In each arm of a toy drone, a motor drives a rotor through a small gear pair. This part holds motor and rotor bearings in line. Datum: rotor axis, z = 0 at the arm's seam, x outward.

- Motor: can 8.5 × 20 mm, axis x = −10.05, front face down at z = −16. It enters from above with its 3.5 mm pinion fitted. It runs warm.
- Two bushes, 4 mm outside and 2 mm long, with outer faces at z = 15.5 and −12.5.
- Gear below: top of its teeth at z = −18; its hub, 3.8 mm across, rises to z = −12.75.
- The arm's halves clamp the part between z = −3.2 and −2.3, with 1.4 mm screws at x = −19, y = ±7.9. A third, 4 mm long, comes from above at x = 8: head seat z = 14.2, roof underside z = 13.3.
- Roof: 5.6 mm hole on the rotor axis. Below the clamp, walls 5.7 mm from the motor's axis.
- Knock: 20 N sideways, 10 mm above the upper bush.
- 400,000 a year; damp air occurs.

The gear centres decide whether the drive runs, so one moulding holds both axes. PA6 is tough and bears the motor's warmth, but it grows in damp air. I therefore mould the centres at 10.02 mm, short by half of the growth.

The motor sits in a split sleeve with 0.75 mm walls. Three ribs locate the can, and two beside the slit press it against them. A floor with a 5 mm hole stops the can and lets the pinion through.

A tube, 5.4 mm at its top, holds the bushes 26 mm apart, centre to centre. The knock then loads the upper one with 20 × 37 / 26 = 28 N. The tube's end lies in the roof's hole, which supports it there. Six crush ribs in each seat grip the bush without a tight bore.

A web joins sleeve and tube. A plate 0.9 mm thick forms two ears for the clamp, and a slim post takes the third screw.

The model, in CadQuery:

```python
"""Carrier. Holds the motor and both bushes; the rotor axis stands at x = 35 here, and the mould parts at the underside of the ears."""

import math
import cadquery as cq

UP, DOWN = 1, -1  # ways along z; heights count from the arm's seam
WALL = 0.9
RIB_DRAFT = 0.6
SCREW_D = 1.4
PILOT_D = 1.1
CLEAR_D = 1.6
SHORT_SCREW = 4
AXIS_X = 35
POD_TOP = 15.5
POD_SCREW_X = 43
POD_SCREW_Z = POD_TOP - 1.3
EAR_X, EAR_Y, EAR_Z = 16, 7.9, -3.2  # two screws clamp the carrier between the shells
MODULE = 0.3
PINION_TEETH = 9
GEAR_TEETH = 58
SWELL = 0.03  # the carrier is moulded short by half of what nylon grows between the two shafts
MOTOR_X = AXIS_X - MODULE * (PINION_TEETH + GEAR_TEETH) / 2 + SWELL
MOTOR_D = 8.5
MOTOR_Z = -16
BUSH_D = 4
BUSH_L = 2
TUBE_D, TUBE_BORE, TUBE_Z, CARRIER_WALL = 5.4, 3.6, -12.5, 0.75
GRIP = 0.04
RIB_GRIP = 0.2


def tan(degrees):
    return math.tan(math.radians(degrees))


def post(x, y, root, tip, d, draft=RIB_DRAFT):
    """A round boss or cored hole along z, d across at its tip and wider toward its root."""
    length = abs(tip - root)
    plane = cq.Plane((x, y, root), (0.6, 0.8, 0), (0, 0, tip - root))
    if not draft:
        return cq.Workplane(plane).circle(d / 2).extrude(length)
    cone = cq.Solid.makeCone(d / 2 + length * tan(draft), d / 2, length)
    return cq.Workplane(obj=cone.moved(cq.Location(plane)))


def rib(xs, ys, root, tip, draft=RIB_DRAFT):
    """A rib or pocket along z that spans xs and ys at its tip and is wider toward its root."""
    length = abs(tip - root)
    grow = length * tan(draft)
    plane = cq.Plane((sum(xs) / 2, sum(ys) / 2, root), (1, 0, 0), (0, 0, tip - root))
    return (
        cq.Workplane(plane)
        .rect(abs(xs[1] - xs[0]) + 2 * grow, abs(ys[1] - ys[0]) + 2 * grow)
        .extrude(length, taper=draft)
    )


def prism(plane, points, half):
    """An outline in a plane, run to both sides of it."""
    return cq.Workplane(plane).polyline(points).close().extrude(half, both=True)


POST_PILOT_Z = POD_SCREW_Z - SHORT_SCREW - 1.5


def sleeve_slit():
    return rib((MOTOR_X - MOTOR_D, MOTOR_X), (-1.5, 1.5), EAR_Z + 2, MOTOR_Z)


top, floor = EAR_Z + WALL, MOTOR_Z - WALL
sleeve_d = MOTOR_D + 0.06 + 2 * CARRIER_WALL
tube_root_d = TUBE_D + 2 * (POD_TOP - EAR_Z) * tan(RIB_DRAFT)
web = [
    (MOTOR_X, EAR_Z),
    (AXIS_X, EAR_Z),
    (AXIS_X, TUBE_Z),
    (AXIS_X - TUBE_D / 2, TUBE_Z),
    (MOTOR_X + MOTOR_D / 2, floor),
    (MOTOR_X, floor),
]

arm = cq.Workplane("XY", origin=(MOTOR_X, 0, EAR_Z)).circle(sleeve_d / 2 + 0.3).extrude(WALL)
for x, y in ((AXIS_X, 0), (EAR_X, EAR_Y), (EAR_X, -EAR_Y)):
    dx = x - MOTOR_X
    arm = arm.union(
        cq.Workplane("XY", origin=((MOTOR_X + x) / 2, y / 2, EAR_Z))
        .slot2D(math.hypot(dx, y) + 4, 4, math.degrees(math.atan2(y, dx)))
        .extrude(WALL)
    )

carrier = (
    post(AXIS_X, 0, EAR_Z, POD_TOP, TUBE_D)
    .union(post(AXIS_X, 0, EAR_Z, TUBE_Z, tube_root_d - 2 * (EAR_Z - TUBE_Z) * tan(1.2), 1.2))
    .union(post(MOTOR_X, 0, EAR_Z, floor, sleeve_d))
    .union(post(POD_SCREW_X, 0, EAR_Z, POD_SCREW_Z - WALL, 2 * SCREW_D))
    .union(rib((MOTOR_X, AXIS_X), (-0.45, 0.45), EAR_Z, floor).intersect(prism("XZ", web, 2)))
    .union(rib((AXIS_X, POD_SCREW_X), (-0.3, 0.3), EAR_Z, 9))
    .union(arm)
)
for y in (EAR_Y, -EAR_Y):
    carrier = carrier.cut(post(EAR_X, y, EAR_Z - 1, top + 1, CLEAR_D, 0))

# split sleeve for the 8520 can: a drafted bore with straight gripping ribs, and a floor to stop on
carrier = carrier.cut(post(MOTOR_X, 0, top + 1, MOTOR_Z, MOTOR_D + 0.06))
carrier = carrier.cut(post(MOTOR_X, 0, top, floor - 1, 5, 0))
for grip, count, start in ((GRIP, 3, -72), (2 * RIB_GRIP - GRIP, 2, 144)):  # three ribs locate the can, two beside the slit press it
    carrier = carrier.union(
        cq.Workplane("XY", origin=(MOTOR_X, 0, MOTOR_Z))
        .polarArray((MOTOR_D - grip) / 2 + 0.3, start, 72, count, fill=False)
        .circle(0.3)
        .extrude(top - MOTOR_Z - 1)
    )
carrier = carrier.cut(sleeve_slit())

# bush seats with lead-ins and crush ribs, and the bore between them
for mouth, way in ((POD_TOP, DOWN), (TUBE_Z, UP)):
    carrier = (
        carrier.cut(post(AXIS_X, 0, mouth, mouth + way * BUSH_L, BUSH_D + 0.06, 0))
        .cut(post(AXIS_X, 0, mouth, mouth + way * 0.3, BUSH_D + 0.06, 25))
        .union(
            cq.Workplane("XY", origin=(AXIS_X, 0, mouth + way * 0.4))
            .polarArray((BUSH_D - RIB_GRIP) / 2 + 0.25, 0, 360, 6)
            .circle(0.25)
            .extrude(way * (BUSH_L - 0.4))
        )
        .cut(post(AXIS_X, 0, mouth, (POD_TOP + TUBE_Z) / 2, TUBE_BORE - 0.2))
    )
carrier = carrier.cut(post(POD_SCREW_X, 0, POD_TOP, POST_PILOT_Z, PILOT_D, 0))
carrier = carrier.cut(post(POD_SCREW_X, 0, EAR_Z - 1, POST_PILOT_Z, PILOT_D + 0.2))

result = carrier
```
